When a pallet shuttle lowers its second set of wheels, a pin on the moving frame runs along a curved slot in an arm and swings it down. Design the roller between pin and slot.

- Slot: 18.15 mm wide, in a 20 mm thick arm of 450 HB steel.
- Pin: a 12 mm shoulder, with 24 mm free between a boss and the screw's head. The arm lies in the middle of this space.
- A dry-running bush, 12 x 14 x 20, turns on the pin and is pressed into the roller.
- With the arm down, the roller holds it against a side push, and carries about 3.7 kN. It then bears on the inner flank of the slot's curve, which bulges toward it with a radius of 7 mm.
- The springs that raise the frame have little force to spare, so the roller must roll rather than slide, even without grease.
- 800 a year, for use down to -30 °C.

The neighbours leave a short, thin-walled roller: 18 mm outside and 14 inside. With 0.15 mm of play in the slot it touches one flank at a time, so it can roll. Touching both, it would have to slide on one.

It is 23 long. That is 1 less than the space on the pin, so it turns freely. It reaches past the arm by 1.5 on each side, so its edges don't run on the slot's flanks.

A load of 3.7 kN over 20 mm of line contact, between the roller's radius of 9 and the flank's of 7, gives a pressure of about 1,300 MPa. Mild steel would flatten under that, so it is 42CrMo4, bought hardened and tempered. In this size its yield point is at least 750 MPa. Line contact starts to yield it, under the skin, at 1.8 times that, or 1,350 MPa, and repeated loads go on flattening it only from 2.3 times, or 1,700 MPa. So it holds. The bush sees 3,700 / (12 x 20) = 15 MPa, which is light for a dry lining.

It is turned from bar and parted off, with edges broken by 0.3.

The part in FreeCAD (millimetres):

```python
"""Slot roller. Rolls in an arm's slot, on a dry bush: the arm rises with 30 N, a third of what the springs have to spare, greased or not."""

import FreeCAD as App
import Part
from FreeCAD import Vector

SLOT_ROLLER_D = 18
SLOT_ROLLER_L = 23
SLOT_BUSH_D = 14

bore = SLOT_BUSH_D
outside = SLOT_ROLLER_D
length = SLOT_ROLLER_L
edge = 0.3

piece = Part.makeCylinder(outside / 2, length)
piece = piece.cut(Part.makeCylinder(bore / 2, length + 2, Vector(0, 0, -1)))
piece = piece.makeChamfer(edge, [e for e in piece.Edges if isinstance(e.Curve, Part.Circle)])

result = piece
Part.show(result)
```
